Datum: the top of a servo's output boss, z upwards on the pan axis. This part carries the servo's turn up to the rotating base of a camera head.

- Spline: 24 teeth, 5.76 mm over the teeth, ending at z = 3.9 mm, with an M3 thread in its end. The screw is driven from above.
- Bearing: 12.7 mm bore, from z = 13.2 to 17.2 mm. It takes side load only. Its height over the servo varies by ±0.8 mm.
- Rotating base: underside at z = 26.9 mm, held by four 6-32 screws on a 19.56 mm circle, which reach 5.1 mm below that face.
- Loads: 0.63 N·m torque, 6.4 N downwards, 21 N sideways at the bearing.
- 1,500 needed each year.

The bearing's height varies, so the hub must not shoulder on it. I make a plain 12.67 mm journal, 21.5 mm long, that slides in the 12.7 mm bore. The flange stands 4.65 mm above the bearing, far more than that 0.8 mm.

Height is set at the spline instead. The socket is 3.6 mm deep on a 3.9 mm spline, so its floor seats and the mouth clears the boss by 0.3 mm. An M3 × 8 screw clamps the 2 mm ledge above and keeps 6 mm of thread. An 8 mm bore gives its head and the driver room.

The flange is 25.4 mm across and 5.08 mm thick, enough thread for the four screws.

It is turned from 6061 bar, journal and socket in one chucking so that they run true. The spline is broached into a blind hole, so a 0.8 mm undercut at the floor lets the chips break off.

CAD program (FreeCAD, mm):

```python
"""Shaft hub, flange up. z = 0 is the socket's mouth, 0.3 mm above the top of the servo's output boss."""

from math import cos, radians, sin
import FreeCAD as App
import Part
from FreeCAD import Vector

THREAD = 3.5
EDGE = 0.3                      # chamfer on turned pieces
BOSS_TOP = 38.0                 # this and SPLINE_TOP are heights above the servo's underside
TEETH, SPLINE_D, SPLINE_ROOT, SPLINE_TOP = 24, 5.76, 5.2, 41.9
SOCKET_D, LEAD_IN_D = 5.25, 5.9         # the broach's pilot hole, and the chamfer at its mouth
BOSS_GAP = 0.3                  # the hub seats on the spline's end, and stands this clear of the servo's boss
SPLINE_Z = BOSS_TOP + BOSS_GAP  # mouth of the socket
SOCKET_DEPTH = SPLINE_TOP - SPLINE_Z
PAN_BORE = 12.7
JOURNAL_D = PAN_BORE - 0.03
FLANGE_D, FLANGE_T, HUB_PCD = 25.4, 5.08, 19.56
HUB_HOLES = [(HUB_PCD / 2 * cos(radians(a)), HUB_PCD / 2 * sin(radians(a))) for a in (45, 135, 225, 315)]
HUB_L, HUB_BORE = 26.6, 8.0     # the hub's plain journal slides in the bearing, whose height varies
CENTRE_CLEAR = 3.2
LEDGE = 2.0
RELIEF_D, RELIEF_W = 6.2, 0.8   # undercut at the floor of the socket, where the broach's chips break off
JOURNAL_L = HUB_L - FLANGE_T


def spline_outline():
    """Corners of the spline, tip and root in turn."""
    radii = [SPLINE_D / 2, SPLINE_ROOT / 2] * TEETH
    return [Vector(r * cos(radians(180 * i / TEETH)), r * sin(radians(180 * i / TEETH)), 0) for i, r in enumerate(radii)]


def spline_socket():
    """The room that the hub leaves for the spline: teeth, pilot hole, lead-in and undercut."""
    corners = spline_outline()
    teeth = Part.Face(Part.makePolygon(corners + corners[:1])).extrude(Vector(0, 0, SOCKET_DEPTH))
    pilot = Part.makeCylinder(SOCKET_D / 2, SOCKET_DEPTH)
    lead_in = Part.makeCone(LEAD_IN_D / 2, LEAD_IN_D / 2 - 1, 1)
    relief = Part.makeCylinder(RELIEF_D / 2, RELIEF_W, Vector(0, 0, SOCKET_DEPTH - RELIEF_W))
    return teeth.fuse(pilot).fuse(lead_in).fuse(relief).removeSplitter()


journal = Part.makeCylinder(JOURNAL_D / 2, JOURNAL_L)
flange = Part.makeCylinder(FLANGE_D / 2, FLANGE_T, Vector(0, 0, JOURNAL_L))
hub = journal.fuse(flange).removeSplitter()

# the journal's lower rim and both rims of the flange
circles = [e for e in hub.Edges if isinstance(e.Curve, Part.Circle)]
rims = [e for e in circles if e.Curve.Center.z < EDGE or e.Curve.Radius > PAN_BORE / 2]
hub = hub.makeChamfer(EDGE, rims)

hub = hub.cut(spline_socket())
hub = hub.cut(Part.makeCylinder(CENTRE_CLEAR / 2, HUB_L))
bore_floor = SOCKET_DEPTH + LEDGE
hub = hub.cut(Part.makeCylinder(HUB_BORE / 2, HUB_L - bore_floor, Vector(0, 0, bore_floor)))
for x, y in HUB_HOLES:
    hub = hub.cut(Part.makeCylinder(THREAD / 2, FLANGE_T, Vector(x, y, JOURNAL_L)))

result = hub.removeSplitter()
Part.show(result)
```
